Please design the support that stops the carriage's drive unit from turning with its axle. The unit sits on the axle by a hollow shaft, weighs 36 kg and drives with up to 400 N m in both directions. The axle is 40 thick, and the unit sits about midway between its bearings, which are 2.6 m apart.

Take the axle's centre as datum. The unit's mounting face is square to the axle, with a round pilot of 80 mm and four M10 threads at 46 to each side and 46 up and down. The carriage's end beam, painted mild steel, has its near face 415 away. That face is flat from 60 below the axle to 70 above it. The floor is 150 below. There's one in each machine, so 40 a year.

A flat plate standing edge-on to the beam does the whole job: it's stiff against the torque, and one laser-cut piece of S235 can be welded straight on.

The plate is 12 mm thick and runs the 415 mm from axle to beam. Its welded edge is 120 high, from 55 below the axle to 65 above, so it stays on the beam's flat with 5 mm to spare at each end. Round the unit it widens to about 140 to surround the four bolts.

At the weld, 400 N m plus the unit's weight (36 kg at 0.415 m, 147 N m) bends a section of 12 x 120² / 6 = 28.8 cm³ with 19 MPa.

The pilot hole is 80.5 and the bolt holes are 11. The pilot therefore lets the unit shift by only 0.25 each way before the bolts are tightened, and a welded plate can easily be 1 mm out. The slender axle gives way for the rest: even if its bearings clamp its ends, 1 mm at its middle takes 192 x 210,000 x 125,700 / 2600³ = 290 N and bends it with 15 MPa. At 0.415 m from the weld, the same 290 N adds up to 120 N m there, which raises the plate's 19 MPa to 23.

The part in build123d (millimetres):

```python
"""Travel motor plate."""

from build123d import *

AXLE_X = 1575
CHEEK_X = (1300, 1990)
GEAR_BOLTS = [(x, y) for x in (-46, 46) for y in (-46, 46)]
GEAR_PILOT = 80
GEAR_PLATE = 12
Z = Vector(0, 0, 1)
CUT, STANDING = Mode.SUBTRACT, (Align.CENTER, Align.CENTER, Align.MIN)


def at(origin, z=Z, x=None):
    return Location(Plane(origin, x_dir=x, z_dir=z))


def rods(d, starts, along, length, mode=Mode.ADD):
    with Locations(*[at(start, along) for start in starts]):
        Cylinder(d / 2, length, align=STANDING, mode=mode)


def holes(d, mouths, along, depth):
    rods(d, mouths, along, depth, CUT)


def pierce(d, points, thickness):
    """Holes through a plate that lies on z = 0."""
    holes(d, [(x, y, 0) for x, y in points], Z, thickness)


def contour(corners, plane=Plane.XY):
    """A sketch through corners (x, y) or (x, y, radius)."""
    with BuildSketch(plane) as outline:
        with BuildLine():
            Polyline(*[corner[:2] for corner in corners], close=True)
        make_face()
        for x, y, r in (corner for corner in corners if len(corner) == 3):
            fillet(outline.vertices().sort_by_distance((x, y, 0))[0], r)
    return outline.sketch


def plate(corners, thickness, plane=Plane.XY, mode=Mode.ADD):
    extrude(contour(corners, plane), amount=thickness, dir=plane.z_dir, mode=mode)


def gear_face(centre):
    """The pilot and bolt holes that take a small gearmotor."""
    pierce(GEAR_PILOT + 0.5, [centre], GEAR_PLATE)
    pierce(11, shifted(GEAR_BOLTS, centre), GEAR_PLATE)


def shifted(points, by):
    return [(x + by[0], y + by[1]) for x, y in points]


with BuildPart() as piece:
    plate([(-80, -70, 15), (CHEEK_X[1] - AXLE_X, -55), (CHEEK_X[1] - AXLE_X, 65), (-80, 70, 15)], GEAR_PLATE)
    gear_face((0, 0))

result = piece.part
```
